Below the blades of a turbomolecular pump a smooth sleeve spins at 60,000 rpm, anticlockwise from above. The fixed wall round it must make use of that motion to push gas downward, toward a backing pressure of up to 5 mbar. z = 0 is the sleeve's lower end.
- Sleeve: 96 outside, up to z 40 with the lip above it. It grows 0.033 in radius at speed, and more near the top, where a hot aluminium hub carries it.
- Housing: a well 110 across, ending in a flat rim at z 31 that carries this part and centres it.
- Vent air enters through the well's side at z 16 and has to reach the sleeve's lower end.
- Casing round the upper part: bore 120.
- Blades 110 across turn between z 46.5 and 50.5.
- The first fixed blade row rests on top at z 51.5. A ring centres there on a diameter of 115.

The sleeve's surface moves at 302 m/s and drags gas along with it, so slanted grooves turn that motion into a downward push. I cut twelve left-hand grooves, 5 wide along the axis and up to 1.2 deep, with a lead of 96. Lands of 3 between them act as seals, and the grooves run out at both ends.

The lands stand 0.25 from the sleeve at the bottom. The bore widens from 96.5 to 96.8 at z 40, so the gap is 0.4 where the hot hub grows.

Such gaps need good centring. A short pilot, 109.92 across and 5 high, fits the well with 0.08 of play, and a flange rests on the rim. Below the pilot the outside is 108, which leaves 1 mm all round for the vent air to pass down.

Above the grooves the bore opens to 111.4 for the blades, and the top has a 115 step for the next ring. It is turned from 6061, then grooved.

The model, in CadQuery:

```python
"""Outer drag stator. Left-hand grooves: the sleeve drags the gas down."""

import math

import cadquery as cq

EDGE = 0.3  # break on turned edges
STACK_D, TIP_ROOM_D = 120, 111.4  # bores round the spacers and the blades
Z_SPIGOT = 81
WELL_D = 110
HUB_OUT = 3.5
ROW_GAP = 1
LOWER_ROW = (4, 70, 28, 20)  # height, root, blades, slant
LOWER_PITCH = LOWER_ROW[0] + 2 * HUB_OUT
Z_DRAG_HUB = 83
DRAG_HUB_H = 7
DRAG_BOSS_OUT = 3
Z_LOWER_DISCS = [Z_DRAG_HUB + DRAG_HUB_H + DRAG_BOSS_OUT + k * LOWER_PITCH for k in range(3)]
Z_LOWER_STATORS = [z - HUB_OUT + ROW_GAP for z in Z_LOWER_DISCS[1:]]
STEP_D, STEP_H = 115, 1.3  # each spacer centres on this step of the one under it
SLEEVE_OUT = 96
Z_SLEEVE = 50
DRAG_GAP = 0.25
PILOT_PLAY = 0.08
STARTS = 12
OUTER_GROOVE = (96, 5, 1.2)
INTAKE_GAP = 0.4  # the outer gap widens to this at the hub, which grows when hot
OUTER_DRAG_H, OUTER_GROOVED = Z_LOWER_STATORS[0] - Z_SLEEVE, Z_DRAG_HUB + DRAG_HUB_H - Z_SLEEVE


def eased(section, edge=EDGE):
    """The section, which runs anticlockwise, with its square outer corners broken."""
    points = [cq.Vector(d / 2, z) for d, z in section]
    out = []
    for a, b, c in zip(points[-1:] + points, points, points[1:] + points[:1]):
        u, v = a - b, c - b
        if v.cross(u).z > 0:
            out += [b + u.normalized() * edge, b + v.normalized() * edge]
        else:
            out.append(b)
    return [(p.x, p.y) for p in out]


def polar(d, angle):
    a = math.radians(angle)
    return d / 2 * math.cos(a), d / 2 * math.sin(a)


def drag_groove(root_d, crest_d, groove, start, height, hand):
    """The room of one helical groove. Its lower flank passes +x at z = 0."""
    lead, width, _ = groove
    first, span = hand * 360 * (start - width * (hand > 0)) / lead, 360 * width / lead
    middle, last = first + span / 2, first + span
    return (
        cq.Workplane("XY", origin=(0, 0, start))
        .moveTo(*polar(crest_d, first))
        .lineTo(*polar(root_d, first))
        .threePointArc(polar(root_d, middle), polar(root_d, last))
        .lineTo(*polar(crest_d, last))
        .threePointArc(polar(crest_d, middle), polar(crest_d, first))
        .close()
        .twistExtrude(height, hand * 360 * height / lead)
    )


OUTER_BORE = SLEEVE_OUT + 2 * DRAG_GAP
INTAKE_BORE = SLEEVE_OUT + 2 * INTAKE_GAP
OUTER_SEAT = Z_SPIGOT - Z_SLEEVE
OUTER_DRAG = [
    (OUTER_BORE, 0),
    (WELL_D - 2, 0),
    (WELL_D - 2, OUTER_SEAT - 5),
    (WELL_D - PILOT_PLAY, OUTER_SEAT - 5),
    (WELL_D - PILOT_PLAY, OUTER_SEAT),
    (STACK_D - 0.2, OUTER_SEAT),
    (STACK_D - 0.2, OUTER_DRAG_H - STEP_H),
    (STEP_D, OUTER_DRAG_H - STEP_H),
    (STEP_D, OUTER_DRAG_H),
    (TIP_ROOM_D, OUTER_DRAG_H),
    (TIP_ROOM_D, OUTER_GROOVED),
    (INTAKE_BORE, OUTER_GROOVED),
]  # vent air passes down its outside

result = cq.Workplane("XZ").polyline(eased(OUTER_DRAG)).close().revolve(360, (0, 0, 0), (0, 1, 0))

room = drag_groove(OUTER_BORE + 2 * OUTER_GROOVE[2], OUTER_BORE - 1, OUTER_GROOVE, -1, OUTER_GROOVED + 2, -1)
for k in range(STARTS):
    result = result.cut(room.rotate((0, 0, 0), (0, 0, 1), 360 * k / STARTS))
```
